This half closes the inlet end of a 3 MPa hydraulic rotary actuator and meets a 29 mm wide, 6.2 mm thick cover at the seam, our datum; angles count from a fixed barrier. It takes a 19.84 mm liner 5.3 mm deep, whose own groove holds an 18 x 1 O-ring 0.8 to 2.1 mm from the seam, and, measured on from that floor, an 8.05 mm washer with its O-ring to 1.7 mm, a 7.53 mm bush to 3.4 mm and a 4.5 x 1 O-ring on a 4.47 mm journal, while two 2 x 12 mm pins (±0.5 mm) press 1.7 mm into the floor at 7 mm radius and ±18°. On a 24 mm circle lie M3 x 12 housing screws at 60, 180 and 300°, M3 mounting screws at 0, 120 and 240°, all with sunk heads, and M3 hose nipples at ±90° feeding 1.5 mm liner channels 3.7 mm from the seam; we need 400 a year.

The seats are round and share one axis, so the half is turned from aluminium 6061-T6 bar, then milled, drilled and tapped.

Counterbores 6 mm wide and 3.3 mm deep sink the 3 mm screw heads. Their floors lie 6.2 mm from the seam, so a 12 mm screw reaches 5.8 mm into the cover and stays inside it. That leaves 0.9 mm of metal over the liner's seat.

Each port is drilled 2.5 mm, 7.5 mm deep. A window cut from inside the bore reaches a radius of 11.3 mm, 0.55 mm into the drilling, so no oil hole opens on the rim. The shaft O-ring's pocket ends 9.9 mm from the seam; a 1 mm boss on the 9.5 mm body leaves a 0.6 mm lip behind it.

The pin holes are 2.2 mm deep, which takes the longest pin. The mouth of the washer's seat stays sharp, since a chamfer would let oil round the hub.

The part in CadQuery (millimetres):

```python
"""Port half."""

import math
import cadquery as cq

BODY_D = 29
PORT_HALF_L = 9.5
BOSS_D = 9
PORT_BOSS_H = 1
SHAFT_HOLE_D = 4.6
LEAD_IN = 0.3  # chamfer at the seam, at the bush's seat and at the pin holes
EDGE = 0.2  # broken edges
NICK = 0.1  # least break
TAPER = math.tan(math.radians(20))  # slope of the lead-ins that close a rubber seal
PCD = 24
NOTCHES = 6
MOUNT_ANGLES = (0, 120, 240)  # angles count from the middle of the barrier
SCREW_ANGLES = (60, 180, 300)
BOLT_HOLE_D = 3.2  # close clearance for M3
NOTCH_D = 6  # counterbore for an ISO 4762 M3 head, open to the rim
NOTCH_DEPTH = 3.3
LIP_R = 1.2  # round on the two lips of a notch
LIP_ANGLE = 79  # where that round's centre lies, seen from the counterbore's
M3 = 3
M3_DRILL = 2.5
DRILL_POINT = 140
HUB_D = 8
PORT_DEPTH = 5.3  # depth of the liner's seat, from the seam
END_GAP = 0.1  # between each floor and the vane
LINER_D = 19.8
SEAT_LEAD_L = 0.6  # lead-in of its seat in each half
PORT_ANGLES = (90, -90)  # M3 x 0.5 for model hose nipples
PORT_THREAD_L = 4
PORT_DRILL_L = 7.5
CHANNEL_Z = 1.6  # from the port half's floor
CHANNEL_W = 1.5
CHANNEL_END_R = 4  # run-out of the T-slot cutter
WINDOW_R = 11.3  # radius to which the window in the liner's seat cuts into its port
PIN_L_TOL = 0.5
PIN_CIRCLE_R = 7
PIN_ANGLES = (18, -18)
PIN_PRESS_D, PIN_PRESS_DEPTH = 1.98, 1.7  # reamed in the port half; a sleeve on the press sets the pins' height over the floor
PIN_REAM_DEPTH = PIN_PRESS_DEPTH + PIN_L_TOL  # takes the longest pin
HUB_RING_ROOM = 0.8  # O-ring 6 x 1, squeezed 20%: it presses the hub washer on the hub with about 15 N, and takes up wear
SHAFT_GROOVE_D, SHAFT_GROOVE_W = 6.2, 1.2  # O-ring 4.5 x 1, squeezed 13.5%; its bore closes to 4.2
WASHER_T = 1
WASHER_SEAT = WASHER_T - END_GAP + HUB_RING_ROOM
BEARING_D, BEARING_SEAT = 7.5, 3.4  # seat H7


def polar(r, angle):
    return r * math.cos(math.radians(angle)), r * math.sin(math.radians(angle))


def on_circle(r, angles):
    return [polar(r, angle) for angle in angles]


def turned(points):
    """The solid that a closed profile of (radius, z) points sweeps about the z axis."""
    return cq.Workplane("XZ").polyline(points).close().revolve(360, (0, 0), (0, 1))


def half_blank(length, boss_h, depth, rim_chamfer, pin_d, pin_depth):
    """What both halves share. The face at the seam lies at z = 0, and x points at the barrier."""
    body = (
        cq.Workplane("XY")
        .circle(BODY_D / 2)
        .extrude(length)
        .faces("<Z")
        .edges()
        .chamfer(LEAD_IN)
        .faces(">Z")
        .edges()
        .chamfer(rim_chamfer)
    )
    boss = cq.Workplane("XY").circle(BOSS_D / 2).extrude(length + boss_h)
    body = (
        body.union(boss)
        .edges(cq.selectors.BoxSelector(
            (-BOSS_D, -BOSS_D, length - 0.01), (BOSS_D, BOSS_D, length + 0.01), boundingbox=True
        ))
        .fillet(EDGE)
        .faces(">Z")
        .edges()
        .chamfer(EDGE)
    )
    # seats for liner, hub washer, bush and shaft O-ring
    washer_end = depth + WASHER_SEAT
    bearing_end = depth + BEARING_SEAT
    groove_end = bearing_end + SHAFT_GROOVE_W
    seats = turned([
        (0, 0),
        (LINER_D / 2 + TAPER * SEAT_LEAD_L, 0),
        (LINER_D / 2, SEAT_LEAD_L),
        (LINER_D / 2, depth),
        (HUB_D / 2, depth),  # this mouth stays sharp, since a chamfer would leak round the hub; the washer has the lead-in
        (HUB_D / 2, washer_end),
        (BEARING_D / 2, washer_end + LEAD_IN),
        (BEARING_D / 2, bearing_end),
        (SHAFT_GROOVE_D / 2 + NICK, bearing_end),
        (SHAFT_GROOVE_D / 2, bearing_end + NICK),
        (SHAFT_GROOVE_D / 2, groove_end),
        (SHAFT_HOLE_D / 2, groove_end),
        (SHAFT_HOLE_D / 2, length + boss_h),
        (0, length + boss_h),
    ])
    # blind holes for the barrier's pins
    floor = cq.Workplane(cq.Plane((0, 0, depth), (1, 0, 0), (0, 0, -1)))
    return (
        body.cut(seats)
        .copyWorkplane(floor)
        .pushPoints(on_circle(PIN_CIRCLE_R, PIN_ANGLES))
        .cskHole(pin_d, pin_d + 2 * LEAD_IN, 90, depth=pin_depth)
    )


def notch_cutter():
    """A counterbore about the origin that opens toward +x between two rounded lips."""
    x, y = polar(NOTCH_D / 2 + LIP_R, LIP_ANGLE)
    mid_x, mid_y = polar(LIP_R, (180 - LIP_ANGLE) / 2)
    start = polar(NOTCH_D / 2, LIP_ANGLE)
    return (
        cq.Workplane("XY")
        .moveTo(*start)
        .threePointArc((-NOTCH_D / 2, 0), polar(NOTCH_D / 2, -LIP_ANGLE))
        .threePointArc((x + mid_x, mid_y - y), (x + LIP_R, -y))
        .lineTo(NOTCH_D, -y)
        .lineTo(NOTCH_D, y)
        .lineTo(x + LIP_R, y)
        .threePointArc((x + mid_x, y - mid_y), start)
        .close()
        .extrude(NOTCH_DEPTH)
    )


notch_floor = PORT_HALF_L - NOTCH_DEPTH
half = half_blank(PORT_HALF_L, PORT_BOSS_H, PORT_DEPTH, EDGE, PIN_PRESS_D, PIN_REAM_DEPTH)

# six notched counterbores with their bolt holes
notch = notch_cutter().translate((PCD / 2, 0, notch_floor))
for i in range(NOTCHES):
    half = half.cut(notch.rotate((0, 0, 0), (0, 0, 1), i * 360 / NOTCHES))
half = (
    half.edges("%CIRCLE")
    .filter(lambda e: abs(e.Center().z - PORT_HALF_L) < 1e-4 and e.radius() < NOTCH_D / 2 + 1e-4)
    .chamfer(EDGE)
)
half = (
    half.copyWorkplane(cq.Workplane("XY", origin=(0, 0, notch_floor)))
    .pushPoints(on_circle(PCD / 2, MOUNT_ANGLES + SCREW_ANGLES))
    .cskHole(BOLT_HOLE_D, BOLT_HOLE_D + 2 * EDGE, 90)
)

# two oil ports
drill_tip = M3_DRILL / 2 / math.tan(math.radians(DRILL_POINT / 2))
port = turned([
    (0, 0),
    (M3 / 2 + NICK, 0),
    (M3 / 2, -NICK),
    (M3 / 2, -PORT_THREAD_L),
    (M3_DRILL / 2, -PORT_THREAD_L),
    (M3_DRILL / 2, -PORT_DRILL_L),
    (0, -PORT_DRILL_L - drill_tip),
])
for x, y in on_circle(PCD / 2, PORT_ANGLES):
    half = half.cut(port.translate((x, y, PORT_HALF_L)))

# a window from each port to its channel in the liner
windows = (
    cq.Workplane("XY", origin=(0, 0, PORT_DEPTH - CHANNEL_Z))
    .pushPoints(on_circle(WINDOW_R - CHANNEL_END_R, PORT_ANGLES))
    .circle(CHANNEL_END_R)
    .extrude(CHANNEL_W / 2, both=True)
)

result = half.cut(windows)
```
